Core of a three-pin underwater plug. Lengths from the front face of the soft body moulded round its rear; forward is positive.
- Socket: tube of 8 H8 bore, 9.4 outside, its end stopping at 11.5; O-ring 6.5 x 1 to seal in that bore at 20 bar. The socket's core enters up to 9 mm and needs a 6 mm bore, with a key 1 wide and 0.7 high at 0°.
- Contacts, three on a 3.4 circle, at 60°, 180° and 300°: 1.9 body, 8 long, with a 2.05 barb; 1.2 pin, 8.5 long, tips at 21.5; inserted from behind.
- Locking sleeve: 8.4 lip at 0.3 to 3, then 9.6 bore; slides on from behind, floats 1.2 forward, and pulls the plug home.
- Lead: 4.8, ending at -3, potted.
- The soft body grips from 0 back to about -9.
- 10,000 a year.

PBT-GF30 insulates, holds its size in water and turns cleanly. That matters because a parting line across a seal leaks: the insert is moulded with stock, then nose and groove are turned in one chucking.

The nose is 7.97 mm across. A groove of 6.55 leaves 0.725 mm for the 1 mm cord, a squeeze of 27%. The nose runs to 25, so it guards the pins by 3.5 mm, and a rib inside it is the key. The rib has its 1 mm width at the foot, and its draft narrows it to 0.78 mm at the front. With 1 mm at the front, the foot would grow to 1.2 mm, 0.2 mm too wide where the socket's core must still pass, and the core could bind before it is home. Where the core meets the pins' tips the rib is 0.85 mm wide; in a 1 mm slot that lets the core turn by 1.5° either way, or 0.04 mm at the pins.

A 9.45 mm shoulder from 4.2 to 11.5 does two jobs: the sleeve's lip pulls on its rear, and the socket's tube stops at its front.

The contacts enter 2 mm holes up to a step at 13, with 1.3 mm for the pins beyond. Behind the block a 5.8 mm room takes wires and resin. Two grooves, 0.25 deep, key the soft body on the 8.2 mm stem.

The part in CadQuery (millimetres):

```python
"""Plug insert."""

from math import radians, tan
import cadquery as cq

DRAFT = 0.8
CHAMFER = 0.3
SLEEVE_LIP_TO = 3
SLEEVE_FLOAT = 1.2
NOSE_D, NOSE_TO = 7.97, 25
STEM_D, STEM_BACK, STEM_BORE, KEY_GROOVES, KEY_GROOVE, KEY_GROOVE_DEPTH = 8.2, 9, 5.8, (3, 6.5), 1.5, 0.25
SHOULDER_D, SHOULDER_FROM, SHOULDER_TO = 9.45, SLEEVE_LIP_TO + SLEEVE_FLOAT, 11.5
BLOCK_FROM, BLOCK_TO, SHROUD_BORE, KEY_WIDTH, KEY_HEIGHT = 8.5, 16, 6, 1, 0.7
PINS = 3
PIN_CIRCLE_R = 1.7
PIN_HOLE = 1.3
CONTACT_HOLE = 2
CONTACT_STOP = 13
SEAL_GROOVE_D = 6.55
SEAL_GROOVE = 1.4
SEAL_Z = 14.2


def lean(length, angle=DRAFT):
    return length * tan(radians(angle))


def turned(*outline):
    """A body of revolution about z from its (radius, z) corners."""
    return cq.Workplane("XZ").polyline(outline).close().revolve(360, (0, 0, 0), (0, 1, 0))


def post(d, z0, z1, draft=DRAFT):
    """A round post or core pin, d across at z0, that narrows toward z1; a negative draft widens it."""
    return turned((0, z0), (d / 2, z0), (d / 2 - lean(abs(z1 - z0), draft), z1), (0, z1))


def tube(bore, d, z0, z1):
    return turned((bore / 2, z0), (d / 2, z0), (d / 2, z1), (bore / 2, z1))


def plug_stem(nose_d=NOSE_D):
    """The outside of the plug's insert, without its bores."""
    r, keys = STEM_D / 2, []
    for z in sorted(KEY_GROOVES, reverse=True):
        keys += [(r, -z - KEY_GROOVE / 2 - 0.1), (r - KEY_GROOVE_DEPTH, -z - KEY_GROOVE / 2), (r - KEY_GROOVE_DEPTH, -z + KEY_GROOVE / 2), (r, -z + KEY_GROOVE / 2 + 0.1)]
    return turned((0, -STEM_BACK), (r - CHAMFER, -STEM_BACK), (r, -STEM_BACK + CHAMFER), *keys, (r, SHOULDER_FROM), (SHOULDER_D / 2, SHOULDER_FROM), (SHOULDER_D / 2, SHOULDER_TO),
                  (nose_d / 2, SHOULDER_TO), (nose_d / 2, NOSE_TO - 0.6), (nose_d / 2 - 0.35, NOSE_TO), (0, NOSE_TO))


def stem_room():
    return post(STEM_BORE, BLOCK_FROM, -STEM_BACK, -DRAFT)


def contact_holes():
    places = cq.Workplane("XY", origin=(0, 0, BLOCK_FROM)).polarArray(PIN_CIRCLE_R, 60, 360, PINS)
    contacts = places.circle(CONTACT_HOLE / 2).extrude(CONTACT_STOP - BLOCK_FROM)
    pins = places.circle(PIN_HOLE / 2).extrude(BLOCK_TO - BLOCK_FROM)
    return contacts.union(pins)


def shroud_room():
    key = (
        cq.Workplane("XY", origin=(0, 0, BLOCK_TO))
        .center(SHROUD_BORE / 2, 0)
        .rect(2 * KEY_HEIGHT, KEY_WIDTH)  # the key's foot, where it is widest
        .extrude(NOSE_TO - BLOCK_TO - 1, taper=DRAFT)
    )
    return post(SHROUD_BORE, BLOCK_TO, NOSE_TO, -DRAFT).cut(key)


plug = plug_stem().cut(tube(SEAL_GROOVE_D, SHOULDER_D, SEAL_Z - SEAL_GROOVE / 2, SEAL_Z + SEAL_GROOVE / 2))
for room in (stem_room(), contact_holes(), shroud_room()):
    plug = plug.cut(room)

result = plug
```
